- Rainproof top of an outdoor electrical cabinet that is opened for service.
- Datum: the middle of the cabinet. Its walls measure 570 x 440 mm outside and are 1.5 mm thick. Their upper edge lies 4 mm below the lid's inner face.
- A foam strip, 12 wide and 6 mm thick, is glued inside the lid over that edge.
- The two long walls have M4 nuts 205 mm to each side of the middle, 16 mm below the lid's top.
- An M5 earth stud is pressed in 40 mm to the left of the middle, seen from the front, and 130 mm toward the rear. Round it the inner face stays bare of paint, for the earth lug.
- A 1.3 kg pendant rests on top; people lean on it.
- 10 a year.

Water is kept out by shape before it meets the seal. The lid is a shallow tray turned over, with 25 mm lips that hang outside the walls on all four sides. Its top has no opening except the earth stud's 5 mm hole, which the stud fills. The walls press the foam from 6 to 4 mm.

It is cut and folded from 1.5 mm DC01. The lips also stiffen the top against a leaning hand. Outside it measures 574.5 x 444.5 mm, which leaves 0.75 mm a side over the walls for coating and folding error.

The corners are left open where the folds meet, which saves welding; the foam lies under them.

Each long lip has two 4.5 mm holes for screws into the walls. From the side they are easy to reach, and they put no hole in the roof.

The part in CadQuery (millimetres):

```python
"""Control lid, drawn upside down: the middle of its outer face lies on the origin, the lips point up and +y is the rear.
It is turned over about y onto the cabinet, so x changes sign there."""

import cadquery as cq

SKIN = 1.5
LID_LIP = 25
SLIP = 0.75  # a side, between floor and walls and between walls and lid: room for the powder and for folding error

# outside sizes of the cabinet's walls
CAB_W = 570
CAB_D = 440

STUD_D = 5
WALL_STUD = (-40, 325)
lid_stud = (WALL_STUD[0], CAB_D / 2 - 90)

HOLE_D = 4.5
HOLE_X = CAB_W / 2 - 80
HOLE_Z = 16

r = SKIN  # inside radius of the bends
bend = r + SKIN
half_x = CAB_W / 2 + SLIP + SKIN
half_y = CAB_D / 2 + SLIP + SKIN


def channel(plane, half, half_length):
    """The base with two opposite lips, folded up from one sheet."""
    return (
        cq.Workplane(plane)
        .moveTo(-half, LID_LIP)
        .lineTo(-half, bend)
        .tangentArcPoint((bend, -bend))
        .lineTo(half - bend, 0)
        .tangentArcPoint((bend, bend))
        .lineTo(half, LID_LIP)
        .lineTo(half - SKIN, LID_LIP)
        .lineTo(half - SKIN, bend)
        .tangentArcPoint((-r, -r))
        .lineTo(-half + bend, SKIN)
        .tangentArcPoint((-r, r))
        .lineTo(-half + SKIN, LID_LIP)
        .close()
        .extrude(half_length, both=True)
    )


# each pair of lips ends where the bends of the other pair begin
lid = channel("XZ", half_x, half_y - bend).union(channel("YZ", half_y, half_x - bend))

# screw holes through the front and rear lips
screws = (
    cq.Workplane("XZ")
    .pushPoints([(-HOLE_X, HOLE_Z), (HOLE_X, HOLE_Z)])
    .circle(HOLE_D / 2)
    .extrude(half_y + 1, both=True)
)

# hole for the earth stud
stud = (
    cq.Workplane("XY")
    .center(-lid_stud[0], lid_stud[1])
    .circle(STUD_D / 2)
    .extrude(2 * SKIN, both=True)
)

result = lid.cut(screws).cut(stud)
```
